A robot thumb swings 91 degrees about one axis and bends 45 about another square to it; this piece joins the two. The datum is on the upright swing axis. A 3 mm pin, pressed into this piece, turns there in a clevis, with lugs from 3.25 to 8.45 mm up and 3.25 to 6.95 mm down that reach 4.2 mm round it. At datum height a servo's eye, 2 mm thick on a 2 mm pin and a 3 mm rod, pushes with 264 N at 5.7 mm inward and 5.6 mm toward the back of the hand. The thumb's base turns on a 3 mm cross pin 17.3 mm out and 4.6 mm down, with cheeks 9.2 mm apart. Its own servo's 2 mm eye, also on a 3 mm rod, pushes with 200 N at 11.2 mm out and 0.5 mm up. A rib in the base, near 22.4 mm out and 15.6 mm down, needs something to land on as the base opens. A 1.4 mm lead crosses the back. Make 300 a year.

Two crossed pins, two servo eyes and a stop have to share one small block, so it is milled from solid 7075 and anodised.

The body is 9 mm thick, which leaves 0.1 mm a side in the base. On the swing axis it interlocks with the clevis: a 4.45 mm tab above, a 2.55 mm tab below, and a crank between the lugs. A 3.2 mm window splits the crank for the servo's eye and rod into two cheeks of 1.55 mm. A 6 mm long pin stands 1.4 mm deep in each, where 132 N makes 47 MPa.

The cross pin's hub has a 4.5 mm seat for a bush at each end, with 1.95 mm of metal round it. Between the bushes, the slot for the bend servo's rod leaves only 0.45 mm over the bore, where no bush bears. The bend servo's pin sits in a blind hole across a slot and is held 1.4 mm on each side, at 36 MPa. A slanting 1 mm hole lets a punch drive it out.

A pressed peg meets the base's rib, and a groove 2.1 mm wide and 1.6 mm deep keeps the lead out of the hinge. Two further cross pins would carry no load, so the block has neither their holes nor a fork for the lower one, and the ear that holds the peg is solid.

CAD program (build123d, mm):

```python
"""Thumb bracket."""

from functools import cache
from math import atan2, cos, hypot, pi, radians, sin, sqrt
from build123d import *

PIN = 2
BIG_PIN_HOLE = 2.99
BIG_BUSH = 4.5
PLAY, LEAD_IN = 0.1, 0.3  # beside each lug; at the mouths of the seats for pins and bushes
SWING_CRANK = (-5.7, 5.6)
CLEVIS_LUGS, CLEVIS_R, WINDOW_H = [(3.25, 8.45), (-6.95, -3.25)], 4.2, 3.2
BRACKET_T, BRACKET_Z, HUB_R = 9, (-9.6, 13), 4.2
THUMB_HINGE, BEND_CRANK, BEND_PIN_HOLE_L = (17.3, -4.6), (11.2, 0.5), 7.8
PUNCH_HOLE, PUNCH_WAY = (12.2, -0.3), (-0.2, 1, 0.16)  # under the base's ear, to drive the crank pin out
PEG, PEG_DIP = (22.4, -15.6), 18  # it lands on a rib in the base and ends the base's opening
PEG_WAY = (cos(radians(PEG_DIP)), 0, -sin(radians(PEG_DIP)))
GROOVE, GROOVE_D = [(4, -5.1), (8, -5.3), (15.5, -10), (22, -10.7)], 2.1  # for the thumb's lead, in the bracket's back


def front(y):
    """Sketch plane (x, z) at y; it extrudes toward -y."""
    return Plane.XZ.offset(-y)


def level(z):
    return Plane.XY.offset(z)


def profile(*corners):
    """A polygon; a third number rounds that corner."""
    if sum(a[0] * b[1] - a[1] * b[0] for a, b in zip(corners, corners[1:] + corners[:1])) < 0:
        corners = corners[::-1]
    with BuildSketch() as sketch:
        Polygon(*[c[:2] for c in corners], align=None)
        for c in corners:
            if len(c) > 2 and c[2]:
                fillet(sketch.vertices().sort_by_distance((*c[:2], 0))[0], c[2])
    return sketch.sketch


def rect(u0, u1, v0, v1, r=0):
    return profile((u0, v0, r), (u1, v0, r), (u1, v1, r), (u0, v1, r))


def discs(d, *centres):
    with BuildSketch() as sketch:
        with Locations(*centres):
            Circle(d / 2)
    return sketch.sketch


def spun(*points):
    """A half section (r, z) that is turned about z."""
    return Plane.XZ * profile(*points)


def mouths(part, d, *planes):
    """The rims of the holes of one size, where they open in these planes."""
    rims = part.edges().filter_by(GeomType.CIRCLE).filter_by(lambda e: abs(e.radius - d / 2) < 0.001)
    return [e for e in rims if any(abs(p.to_local_coords(e @ 0.3).Z) + abs(p.to_local_coords(e.arc_center).Z) < 0.001 for p in planes)]


def lever(a, ra, b, rb):
    """Two circles and the tangents between them."""
    way, far = atan2(b[1] - a[1], b[0] - a[0]), hypot(b[0] - a[0], b[1] - a[1])
    off = atan2(sqrt(far ** 2 - (ra - rb) ** 2), ra - rb)
    on = lambda c, r, t: (c[0] + r * cos(way + t), c[1] + r * sin(way + t))
    with BuildSketch() as sketch:
        with BuildLine():
            Line(on(a, ra, -off), on(b, rb, -off))
            ThreePointArc(on(b, rb, -off), on(b, rb, 0), on(b, rb, off))
            Line(on(b, rb, off), on(a, ra, off))
            ThreePointArc(on(a, ra, off), on(a, ra, pi), on(a, ra, -off))
        make_face()
    return sketch.sketch


CUT = Mode.SUBTRACT


@cache
def make_thumb_bracket():
    (low, high), half, (hub_x, hub_z) = BRACKET_Z, BRACKET_T / 2, THUMB_HINGE
    with BuildPart() as bracket:
        with BuildSketch(front(0)):
            add(profile((-7.5, high), (8, high, 2), (13, 5), (hub_x, hub_z), (hub_x + HUB_R - 0.2, hub_z), (19.7, -9, 4), (19.6, -14.6, 1), (10.2, -17.8, 3), (7.6, -13), (7.6, low, 1.6), (-CLEVIS_R, low), (-CLEVIS_R, 8.55), (-7.5, 8.55)))
            add(profile((13, 5), (hub_x + 2.6, hub_z + 3), (hub_x, hub_z)))
            add(discs(2 * HUB_R, THUMB_HINGE))
        extrude(amount=half, both=True)
        extrude(level(low - 1) * (rect(-8, 0, -6, 6) - discs(2 * half, (0, 0))), 8.55 - low + 1, mode=CUT)
        extrude(level(CLEVIS_LUGS[1][1]) * lever((0, 0), half - 0.3, SWING_CRANK, 2.2), CLEVIS_LUGS[0][0] - CLEVIS_LUGS[1][1])
        for z0, z1 in CLEVIS_LUGS:
            extrude(front(0) * rect(-12, CLEVIS_R + 0.9, z0 - PLAY, z1 + PLAY, 1.1), 9, both=True, mode=CUT)
        extrude(front(0) * rect(-12, 8.1, -WINDOW_H / 2, WINDOW_H / 2, 1.55), 9, both=True, mode=CUT)
        extrude(front(-half) * rect(2, 10.5, -6.6, -4.5, 1.02), -2.5, mode=CUT)
        extrude(level(BEND_CRANK[1] - 2.4) * rect(BEND_CRANK[0] - 2.6, 26, -1.6, 1.6, 1.55), 16, mode=CUT)  # for the bend servo's rod
        extrude(discs(BIG_PIN_HOLE, (0, 0)), 14, both=True, mode=CUT)
        extrude(discs(PIN, SWING_CRANK), 3.2, both=True, mode=CUT)
        extrude(front(0) * discs(BIG_BUSH, THUMB_HINGE), half, both=True, mode=CUT)
        blind = front(half) * Pos(*BEND_CRANK)
        revolve(blind * spun((0, 0), (PIN / 2, 0), (PIN / 2, BEND_PIN_HOLE_L), (0, BEND_PIN_HOLE_L + 0.35)), Axis(blind), mode=CUT)  # to the drill's point
        chamfer([*mouths(bracket, BIG_BUSH, front(half), front(-half)), *mouths(bracket, BIG_PIN_HOLE, level(high)), *mouths(bracket, PIN, front(half))], LEAD_IN)
        with BuildSketch(front(half)):
            with BuildLine():
                FilletPolyline(*GROOVE, radius=8)
            trace(line_width=GROOVE_D)
        extrude(amount=1.6, mode=CUT)
        extrude(Plane((PUNCH_HOLE[0], -half, PUNCH_HOLE[1]), z_dir=PUNCH_WAY) * discs(1, (0, 0)), 3.8, both=True, mode=CUT)
        extrude(Plane((PEG[0], 0, PEG[1]), z_dir=PEG_WAY) * discs(PIN, (0, 0)), -6.5, mode=CUT)
    return bracket.part


result = make_thumb_bracket()
```
